A heavily bent shaft has a generous root radius at its shoulder, too large for the bearing that should sit against it. Something must bridge the two and pass on the thrust.

- Shaft seat: 30.02 mm. Shoulder: 40 mm, with a 1 mm chamfer on its outer edge and a 2.5 mm radius at its root.
- The bearing's inner ring must stand 4.0 mm from the shoulder, square to the shaft. Its bore has a 1 mm corner.
- A fixed cap with a 46 mm bore surrounds the place.
- Thrust: up to 17 kN.
- It lies in grease behind a seal, and slides on by hand.
- 180 a year.

The job is a flat ring, 4 mm thick, that touches the shoulder outside the radius and supports the bearing close to the shaft.

A 2.5 mm chamfer in one end of the bore does the first. The straight chamfer stays clear of the hollow radius all the way. It leaves a contact ring from 35.1 to 38 mm in diameter, where 17 kN makes 17,000 / 167 = 102 MPa. C45 bears that easily. The other end keeps its full face, so the bearing rests on everything from its own corner out to 40 mm.

The outside matches the shoulder at 40 mm and clears the cap by 3 mm all round. The bore is 30.1 mm, which slides on by hand.

It is turned from tube in one chucking. Both faces are then ground parallel, because a wedge here would tilt the bearing.

The model, in FreeCAD:

```python
"""Shaft collar."""

import math
import FreeCAD as App
import Part
from FreeCAD import Vector

LEAD_IN = 0.5
UPPER = dict(
    shaft=30, neck=40, root=2.5, collar=4)  # a collar bridges the root radius; abutments of DIN 5418


def bevelled(points):
    """An outline's corners; a third number chamfers that corner."""
    out = []
    for k, (x, y, *size) in enumerate(points):
        if not size:
            out.append((x, y))
            continue
        for other in (points[k - 1], points[(k + 1) % len(points)]):
            way = math.dist((x, y), other[:2])
            out.append((x + (other[0] - x) * size[0] / way, y + (other[1] - y) * size[0] / way))
    return out


def half_section(points):
    """The face of a turned piece, from (radius, z) corners."""
    corners = [Vector(r, 0, z) for r, z in bevelled(points)]
    return Part.Face(Part.makePolygon(corners + corners[:1]))


COLLAR_BORE = UPPER["shaft"] + 0.1
COLLAR_PROFILE = [
    (COLLAR_BORE / 2, 0, UPPER["root"]),
    (UPPER["neck"] / 2, 0, LEAD_IN),
    (UPPER["neck"] / 2, UPPER["collar"]),
    (COLLAR_BORE / 2, UPPER["collar"]),
]

collar = half_section(COLLAR_PROFILE).revolve(Vector(0, 0, 0), Vector(0, 0, 1), 360)

result = collar
Part.show(result)
```
